Between the two taper roller bearings in each end of a robot's drive rod, something must set how tightly they run. The bearings are 40 × 68 × 19 mm on a 40 mm pin. Their inner rings stand 3 mm either side of the rod's middle plane, and their outer rings rest on a 6 mm wide lip with a 62 mm bore. An M12 screw clamps the inner rings together with about 60 kN. Each pair differs slightly in width and must end with 0.03 mm of preload. The part has to stay central while the pin is pushed through. Yearly need: 1,600.

The clamping force must pass from one inner ring to the other without loading the rollers. A steel ring does that: S355, turned and bored from tube in one chucking, then ground on its faces to suit the measured pair. The length is nominally 6 mm.

The ends are 47 mm across, so they meet only the inner rings. With the edges broken, about 350 mm² carries the 60 kN: roughly 170 MPa, half the steel's yield.

A collar 3 mm wide and 61.4 mm across runs round the middle. It lies in the 62 mm bore with 0.3 mm all round and holds the ring central before the pin arrives. It stops 1.5 mm short of each face, clear of the outer rings and rollers. The bore is 40.2 mm, so the pin passes freely.

The model, in CadQuery:

```python
"""Rod spacer."""

import cadquery as cq

LEAD_IN = 0.8
ROD_BEARING = (40, 68, 19)
ROD_LIP = 3
LIP_D = 62

hub = cq.Workplane("XY").cylinder(2 * ROD_LIP, 47 / 2).faces("|Z").edges().chamfer(LEAD_IN)
lip = cq.Workplane("XY").cylinder(ROD_LIP, (LIP_D - 0.6) / 2).faces("|Z").edges().chamfer(LEAD_IN)
bore = cq.Workplane("XY").cylinder(4 * ROD_LIP, (ROD_BEARING[0] + 0.2) / 2)

result = hub.union(lip).cut(bore)
```
